- Carries a spray hose under a drone's arm, so that it can neither sag nor rub on the tube.
- Arm tube: 31.75 mm outside, smooth. Its end is open during assembly.
- Hose: 8 mm outside, parallel to the tube, its axis 25 mm below the tube's axis.
- A casting's mouth lies 15 mm outboard of the clip's middle.
- Load: the hose's weight and pull, with rotor vibration.
- Sun, rain and spray chemicals.
- 40,000 a year.

The load is small, so the clip is as light as it can sensibly be made. A closed ring with a 1.75 mm wall slides over the tube's open end and is bonded there. It needs no screw, and no hole in a tube that carries bending.

An 8.2 mm eye hangs under the ring on a 3 mm stem. The hose threads through with 0.1 mm of play all round, and 5 mm of air stays between hose and tube. The eye's wall is 1.6 mm, close to the ring's, so these two cool alike. The 3 mm stem is thicker and sets last; a slight sink or void there does no harm under so small a load.

The whole clip is one flat profile, 6 mm wide, which leaves 12 mm to the casting. It parts in its middle plane and needs no slides. PA6-GF30 keeps the thin ring stiff.

The model, in build123d:

```python
"""Root clip."""

from build123d import *

ROOT_D = 31.75
ROOT_CLIP_DROP = 25
HOSE_EYE = 8.2
tube_d = ROOT_D
drop = ROOT_CLIP_DROP

with BuildPart() as clip:
    with BuildSketch():
        Circle(tube_d / 2 + 1.8)
        Rectangle(3, drop, align=(Align.CENTER, Align.MAX))
        with Locations((0, -drop)):
            Circle(HOSE_EYE / 2 + 1.6)
            Circle(HOSE_EYE / 2, mode=Mode.SUBTRACT)
        Circle(tube_d / 2 + 0.05, mode=Mode.SUBTRACT)
    extrude(amount=3, both=True)

result = clip.part
```
